- Covers the volume figures of a hand pipette; must stay clear to read through.
- Datum: the pipette's axis; heights from the handle's foot, in mm.
- The panel's opening is 7.5 × 22 with 1.5 corners, centred at height 66. The part goes in from behind.
- Panel seat facing inward, 12.6 before the axis: recess 9.9 × 22, with a slot 2.6 wide and 29.2 long through its middle.
- Outside flush with the grip, a curved surface 14.3 to 14.5 before the axis at the centre line.
- Behind it, the frame's flat decks stand 10.3 before the axis, at heights 51.4 to 53.4 and 78.6 to 81, and can back it up.
- Wiped with 70% ethanol, autoclaved at 121 °C, pressed by fingers.
- 20,000 a year.

Clear, and steamed at 121 °C: that rules out acrylic, which softens below this, and points to PSU. It is injection moulded in a polished tool.

The pane, 7.4 × 21.9 mm, fills the opening with 0.05 mm all round and is cut to the grip's own surface, so no edge catches the hand. A flange 9.8 mm wide and 1.1 mm thick sits behind the panel and stops the pane from coming out.

Two ears, 2.4 mm wide, reach past the flange at top and bottom and go 2.1 mm deep. They end 0.2 mm short of the frame's decks. A finger's push is therefore taken by the frame after 0.2 mm, and the window needs no glue or clip.

The gate sits on the flange, where the panel hides it.

The model, in FreeCAD:

```python
"""Window."""

import FreeCAD as App
import Part
from FreeCAD import Vector
from math import cos, radians, sin

HANDLE_L = 97.5
ROWS = [  # half width, front, back, fullness of front and back, at even steps from foot to top
    (13.7, 13.7, 13.7, 2.0, 2.0), (13.75, 13.8, 14.1, 2.0, 2.1), (13.7, 14.0, 14.1, 2.1, 2.15),
    (13.4, 14.2, 13.8, 2.2, 2.15), (13.1, 14.4, 13.5, 2.3, 2.1), (12.9, 14.5, 13.2, 2.35, 2.1),
    (12.8, 14.5, 13.0, 2.35, 2.0)]
WINDOW_W, WINDOW_L, WINDOW_H, WINDOW_SEAT = 7.5, 22, 66, -12.6
EAR_W, EAR_L = 2.4, 3.4  # the window's ears, which the frame's decks back up
FRAME_FRONT = -10.3


def spaced(count, first=0):
    return [first + k * 360 / count for k in range(count)]


def section(height, width, front, back, full_front, full_back):
    points = []
    for angle in map(radians, spaced(24)):
        depth, power = (back, 2 / full_back) if cos(angle) > 0 else (front, 2 / full_front)
        u, v = -sin(angle), cos(angle)
        reach = (abs(u / width) ** (2 / power) + abs(v / depth) ** (2 / power)) ** (-power / 2)
        points.append(Vector(reach * u, reach * v, height))
    curve = Part.BSplineCurve()
    curve.interpolate(Points=points, PeriodicFlag=True, Parameters=list(range(25)))
    return Part.Wire(curve.toShape())


def grip():
    """The outer body that handle, panel and window share."""
    sections = [section(k * HANDLE_L / (len(ROWS) - 1), *row) for k, row in enumerate(ROWS)]
    return Part.makeLoft(sections, True, False, False, 8)


def block(width, length, front, back, height):
    """An upright block from front to back, centred on x = 0 and on the height."""
    return Part.makeBox(width, back - front, length, Vector(-width / 2, front, height - length / 2))


def rounded(shape, radius):
    """The block with its four edges along y rounded."""
    edges = [e for e in shape.Edges if abs(e.tangentAt(e.FirstParameter).y) > 0.99]
    return shape.makeFillet(radius, edges)


pane = rounded(block(WINDOW_W - 0.1, WINDOW_L - 0.1, WINDOW_SEAT - 3, WINDOW_SEAT, WINDOW_H), 1.5)
pane = pane.common(grip())
flange = rounded(block(WINDOW_W + 2.3, WINDOW_L - 0.1, WINDOW_SEAT, WINDOW_SEAT + 1.1, WINDOW_H), 1.5)
ears = [block(EAR_W, EAR_L + 1, WINDOW_SEAT, FRAME_FRONT - 0.2, WINDOW_H + side * (WINDOW_L + EAR_L - 1) / 2)
        for side in (-1, 1)]

result = pane.multiFuse([flange] + ears).removeSplitter()
Part.show(result)
```
